Three-jaw lathe chuck housing. Depths from its front face; angles from jaw 1.
- Adapter: 200 mm across, outer face at 75; 165 mm spigot, shorter than its 5 deep recess, so that the outer face seats; three M10 on a 180 circle.
- Jaws at 0, 120, 240°: 22 wide; side grooves from 1.985 to 10.015 leave an 11.97 web; tooth tips at 21. Tipping moment up to 1,200 N m over 57 guided.
- Scroll: turns on its 92 bore; 160 outside; depth 17.55 to 38.5; pushed forward.
- Pinions at 60, 180, 300°, axes at 47: 35.95 journal at radius 82–98, 15.95 pilot at 36–46.
- Pinion screws: M6, 4.6 tip, 90 out and 17 beside each pinion's axis; head seat at 69.5, tip end at 36.5.
- Cover: seats at 59; three M6 on an 80 circle, behind the jaws.
- Oiler: 10 × 12, pressed flush.
- 55 mm bar passes through. 2,000 r/min, coolant.
- 5,000 a year; no deep internal grinding.

The jaws' tipping load sets the material. Ribs 8 mm thick on the slot walls see about 250 MPa at 1,200 N m. That is the whole strength of a common grey iron, so I use a drop-forged C45 ring with induction-hardened, ground ribs. The rib gap is 12 mm, for 0.03 mm of play on the jaw's web.

A pocket 161 mm across, open to the rear, takes the scroll and leaves a hub and a 19.5 mm rim. The hub can't be ground, so it is fine-turned to 91.96 mm. The pocket's floor is sunk 0.5 mm inside 133 mm diameter. That holds oil, and makes the scroll bear further out, opposite the pinion teeth.

Each pinion's 36 and 16 mm seats are bored in one set-up, to keep them in line. The 4.7 mm hole for the screw's tip carries on past the pinion, so the tip is held at both ends.

CAD program (FreeCAD, mm):

```python
"""Body. Medium-carbon steel, so that the guideways can be hardened."""

from math import radians, tan

import FreeCAD as App
import Part
from FreeCAD import Vector

JAWS = 3
MIDWAY = 180 / JAWS  # from a slot to the next pinion
EDGE = 0.5  # broken edges
LEAD_IN = 1  # chamfers that start the close fits
DOT_D = 2
DOT_PITCH = 4
SLOT_DOTS_R = 91
BODY_D, BORE_D, RIM_CHAMFER, BORE_CHAMFER = 200, 65, 1.5, 2.5
REAR_Z = -75
RECESS_D, RECESS_DEPTH = 165, 5  # plain back to GB/T 4346, for the adapter plate
MOUNT_PCD, MOUNT_D, MOUNT_DRILL, MOUNT_THREAD, MOUNT_DEPTH = 180, 10, 8.5, 18, 23  # its three M10
POCKET_D, POCKET_Z = 161, -17.5
OIL_RING_D, OIL_RING_Z = 133, -17  # the floor is sunk round the hub; the scroll bears outside this, opposite the pinions
HUB_D, HUB_PLAY, HUB_Z = 92, 0.04, -59
RIB_TOP_Z = -2
RIB_BOTTOM_Z = -10
RIB_GAP = 12
SLOT_W, SLOT_Z = 22.4, -22  # depth
OILER_R = 49
OILER_D = 10
OILER_EDGE = 0.25
OILER_H = 12
OIL_WAY_D = 4
PINION_Z = -47
TOE = 59
JOURNAL_D = 36
PILOT_D = 16
PILOT_SEAT = 35
GROOVE_AT = 90
SCREW_D = 6
TAP_DRILL = 5
CLEAR_D = 6.6
COUNTERBORE_D = 11
RETAINER_Y = JOURNAL_D / 2 - 1  # the tip bears on the flat wall of the pinion's groove, and in the body on both sides of it
RETAINER_Z, RETAINER_RELIEF, RETAINER_TAP, RETAINER_DRILL = -69.5, 2, 10.5, 12
TIP_DRILL = 4.7
TIP_HOLE = 35
COVER_PCD = 80
COVER_THREAD = 15
COVER_HOLE = 19


def turned(points):
    """Revolves a closed (radius, z) profile about the z axis."""
    outline = Part.makePolygon([Vector(r, 0, z) for r, z in points + points[:1]])
    return Part.Face(outline).revolve(Vector(0, 0, 0), Vector(0, 0, 1), 360)


def drilled(diameter, depth, thread_d=0, thread_depth=0):
    """A blind hole down from z = 0 that ends in a 140 degree point; a thread is plain, at its major diameter."""
    point = depth + diameter / 2 * tan(radians(20))
    profile = [(0, 0), (0, -point), (diameter / 2, -depth)]
    if thread_d:
        profile += [(diameter / 2, -thread_depth), (thread_d / 2, -thread_depth), (thread_d / 2, 0)]
    else:
        profile += [(diameter / 2, 0)]
    return turned(profile)


def countersink(diameter):
    """A 90 degree cone down from z = 0."""
    return turned([(0, 0), (0, -diameter / 2), (diameter / 2, 0)])


def from_rear(tool, position):
    """Turns a tool over, to enter the body from the rear at the position."""
    return tool.rotated(Vector(0, 0, 0), Vector(1, 0, 0), 180).translated(position)


def about_axis(tool, angle):
    """Turns a tool about the axis of the body."""
    return tool.rotated(Vector(0, 0, 0), Vector(0, 0, 1), angle)


mount_hole = drilled(MOUNT_DRILL, MOUNT_DEPTH, MOUNT_D, MOUNT_THREAD)
cover_hole = drilled(TAP_DRILL, COVER_HOLE, SCREW_D, COVER_THREAD)
retainer_hole = drilled(TAP_DRILL, RETAINER_DRILL, SCREW_D, RETAINER_TAP).fuse(drilled(TIP_DRILL, TIP_HOLE))
rim, bore, hub, recess = BODY_D / 2, BORE_D / 2, (HUB_D - HUB_PLAY) / 2, RECESS_D / 2
body = turned([
    (bore, -BORE_CHAMFER), (bore, HUB_Z), (hub - LEAD_IN, HUB_Z), (hub, HUB_Z + LEAD_IN),
    (hub, OIL_RING_Z), (OIL_RING_D / 2, OIL_RING_Z), (OIL_RING_D / 2, POCKET_Z),
    (POCKET_D / 2, POCKET_Z), (POCKET_D / 2, REAR_Z + RECESS_DEPTH), (recess, REAR_Z + RECESS_DEPTH),
    (recess, REAR_Z + EDGE), (recess + EDGE, REAR_Z), (rim - RIM_CHAMFER, REAR_Z),
    (rim, REAR_Z + RIM_CHAMFER), (rim, -RIM_CHAMFER), (rim - RIM_CHAMFER, 0), (bore + BORE_CHAMFER, 0),
])

# jaw slots, with a guide rib on each wall and dots in the floor
wall = [
    (SLOT_W / 2, 0), (SLOT_W / 2, RIB_TOP_Z),
    (RIB_GAP / 2 + EDGE, RIB_TOP_Z), (RIB_GAP / 2, RIB_TOP_Z - EDGE),
    (RIB_GAP / 2, RIB_BOTTOM_Z + EDGE), (RIB_GAP / 2 + EDGE, RIB_BOTTOM_Z),
    (SLOT_W / 2, RIB_BOTTOM_Z), (SLOT_W / 2, SLOT_Z),
]
section = wall + [(-y, z) for y, z in reversed(wall)]
outline = Part.makePolygon([Vector(0, y, z) for y, z in section + section[:1]])
slot = Part.Face(outline).extrude(Vector(rim, 0, 0))
for number in range(1, JAWS + 1):
    angle = (number - 1) * 360 / JAWS
    body = body.cut(about_axis(slot, angle))
    for i in range(number):
        dot_r = SLOT_DOTS_R + (i - (number - 1) / 2) * DOT_PITCH
        body = body.cut(about_axis(countersink(DOT_D).translated(Vector(dot_r, 0, SLOT_Z)), angle))

# pinion seats and their retaining screws
journal = Part.makeCylinder(JOURNAL_D / 2, rim - TOE, Vector(TOE, 0, PINION_Z), Vector(1, 0, 0))
pilot = Part.makeCylinder(PILOT_D / 2, rim - PILOT_SEAT, Vector(PILOT_SEAT, 0, PINION_Z), Vector(1, 0, 0))
retainer_at = Vector(GROOVE_AT, RETAINER_Y, RETAINER_Z)
counterbore = Part.makeCylinder(COUNTERBORE_D / 2, RETAINER_Z - REAR_Z, Vector(GROOVE_AT, RETAINER_Y, REAR_Z))
relief = Part.makeCylinder(CLEAR_D / 2, RETAINER_RELIEF, retainer_at)
retainer = from_rear(retainer_hole, retainer_at)
for i in range(JAWS):
    for tool in (journal, pilot, counterbore, relief, retainer):
        body = body.cut(about_axis(tool, MIDWAY + i * 360 / JAWS))

# mounting and cover threads
mount_at = Vector(MOUNT_PCD / 2, 0, REAR_Z)
mount = from_rear(mount_hole, mount_at)
mount_edge = from_rear(countersink(MOUNT_D + 2 * EDGE), mount_at)
cover = from_rear(cover_hole, Vector(COVER_PCD / 2, 0, HUB_Z))
for i in range(JAWS):
    for tool in (mount, mount_edge, cover):
        body = body.cut(about_axis(tool, i * 360 / JAWS))

# oiler seat, whose floor stops the oiler flush, and the way from it to the scroll
body = body.cut(Part.makeCylinder(OILER_D / 2, OILER_H, Vector(-OILER_R, 0, -OILER_H)))
body = body.cut(countersink(OILER_D + 2 * OILER_EDGE).translated(Vector(-OILER_R, 0, 0)))
body = body.cut(Part.makeCylinder(OIL_WAY_D / 2, -SLOT_Z, Vector(-OILER_R, 0, SLOT_Z)))

result = body.removeSplitter()
Part.show(result)
```
